Please design the silver cap on top of the robot's head. It covers three screws and is pulled off by hand when the head is opened.

It lies on a flat at the top of the white head shell. The flat is egg-shaped: from 128 mm behind the neck's centre line to 87 mm ahead of it, and 96 mm to each side. The shell slopes away all round, and the cap should carry that curve on over the top.

On the flat stand button heads 2.2 mm high at (-75, 0) and (28, ±56), and a magnet 3 mm high at (-15, 0). A block with pegs and a second magnet is bonded under the cap. It covers x = -46 to 16, 15 mm wide, and needs at least 8 mm of height above the flat.

Expect daily wiping and the odd pat on the head. 150 a year.

A smooth low dome finishes the head's curve and gives room for what lies beneath. It rises 22 mm above the flat, which leaves ample height over the magnet block and clears the screw heads.

I form it from 2 mm ABS sheet, rout the outline, mill the underside of the edge flat and paint it silver. It has no holes, since the bonded block holds and locates it.

The edge needs care. Carried right down to the flat, the curve would end in a feather that chips and shows every error. I trim the outline where the dome is still 1 mm high, so the cap ends in a small square step just inside the flat's border. The underside of the edge sits on the flat with 0.15 mm to spare.

With a plain edge all round, the cap couldn't be pulled off by hand: a fingernail is about 0.5 mm thick and won't go into that 0.15 mm, and the dome's flanks, nowhere steeper than about 30°, give no grip. So the rear edge has a finger notch 20 mm wide and 20 mm deep, routed with the outline. It ends where the underside stands some 5 mm over the flat, so that a fingertip hooks under and lifts, and it stops 26 mm behind the rear screw's head. I sand its edges round before painting, for the finger and the cloth. Some dirt will creep in under the dome there, and is wiped off when the head is opened.

CAD program (FreeCAD, mm):

```python
"""Crest. X runs ahead and Y to the left from the neck's centre line; the flat that it lies on is at z = 162."""

import math
import FreeCAD as App
import Part
from FreeCAD import Vector

BOND = 0.15
PANEL_WALL = 2
RIM_Z, RIM_TILT, CROWN_TOP = 74, 3.3, 162
CROWN_ROWS = [(44, -284, 151, 154, (1.9, 2.9)), (74, -270, 149, 152, (1.9, 2.9)), (96, -246, 146, 149, (1.9, 2.9)), (120, -212, 137, 140, (1.9, 2.8)), (143, -172, 117, 122, (1.9, 2.6)),
              (162, -128, 87, 96, (2, 2.4)), (175, -86, 52, 65, (2, 2.2)), (182, -48, 20, 34, 2), (184, -22, -6, 8, 2)]
CREST_EDGE = 1
NOTCH_END, NOTCH_W, NOTCH_R = -105, 20, 8  # the finger notch runs in from the rear edge, at x = -125


def ring(points):
    curve = Part.BSplineCurve()
    curve.interpolate(Points=points, PeriodicFlag=True, Parameters=[float(k) for k in range(len(points) + 1)])
    return Part.Wire([curve.toShape()])


def rib(points, run):
    curve = Part.BSplineCurve()
    curve.interpolate(Points=points, Parameters=run)
    return curve.toShape()


def plan(rear, front, half, full, widest, count=48):
    """Points round an oval that is widest at that x; full may differ (behind, ahead)."""
    points = []
    for k in range(count):
        c, s = math.cos(2 * math.pi * k / count), math.sin(2 * math.pi * k / count)
        n = full[c > 0] if isinstance(full, tuple) else full
        r = (abs(c) ** n + abs(s) ** n) ** (-1 / n)
        points.append((widest + r * c * (front - widest if c > 0 else widest - rear), r * s * half))
    return points


def skin(levels, depth=0, steps=16):
    """A smooth solid through levels of points that rise one above the other, or the solid that far under its surface (above it, if negative)."""
    count, run, rings = len(levels[0]), [0.0], []
    for low, high in zip(levels, levels[1:]):
        run.append(run[-1] + sum(p.distanceToPoint(q) for p, q in zip(low, high)) / count)
    ribs = [rib([level[k] for level in levels], run) for k in range(count)]
    for i in range(steps + 1):
        at = run[-1] * i / steps
        points = [edge.valueAt(at) for edge in ribs]
        round_ways = [(points[(k + 1) % count] - points[k - 1]) * 8 - (points[(k + 2) % count] - points[k - 2]) for k in range(count)]
        points = [p - way.cross(edge.derivative1At(at)).normalize() * depth for p, way, edge in zip(points, round_ways, ribs)]
        if i in (0, steps):  # flat ends
            z = sum(p.z for p in points) / count
            points = [Vector(p.x, p.y, z) for p in points]
        rings.append(ring(points))
    return Part.makeLoft(rings, True, False, False, 8)


def head_skin(depth=0):
    """The levels near the rim lean with it."""
    levels = []
    for z, rear, front, half, full in CROWN_ROWS:
        lean = math.tan(math.radians(RIM_TILT)) * max(0, 1 - abs(z - RIM_Z) / (CROWN_TOP - RIM_Z))
        lean *= z not in (CROWN_ROWS[0][0], CROWN_ROWS[-1][0])
        levels.append([Vector(x, y, z - x * lean) for x, y in plan(rear, front, half, full, min(0, front - half) if z > CROWN_TOP - 5 else 0)])
    return skin(levels, depth, 18)


def crest_outline(crown):
    """Trimmed where its edge is still that high, so that it ends in no feather."""
    z = CROWN_TOP + CREST_EDGE
    top = crown.common(Part.makeBox(2000, 2000, 300 - z, Vector(-1000, -1000, z)))
    level = min((f for f in top.Faces if isinstance(f.Surface, Part.Plane)), key=lambda f: f.CenterOfMass.z)
    points = [Vector(p.x, p.y, CROWN_TOP + BOND) for p in level.OuterWire.discretize(Number=101)[:100]]
    return Part.Face(ring(points[50:] + points[:50]))  # the seam is at the rear, inside the notch


crown = head_skin()
crest = crown.cut(head_skin(PANEL_WALL))
crest = crest.common(crest_outline(crown).extrude(Vector(0, 0, 300 - CROWN_TOP - BOND)))

# a fingertip hooks under the dome here
notch = Part.makeBox(40, NOTCH_W, 30, Vector(NOTCH_END - 40, -NOTCH_W / 2, CROWN_TOP))
notch = notch.makeFillet(NOTCH_R, [e for e in notch.Edges if e.BoundBox.ZLength > 1])

result = crest.cut(notch)
Part.show(result)
```
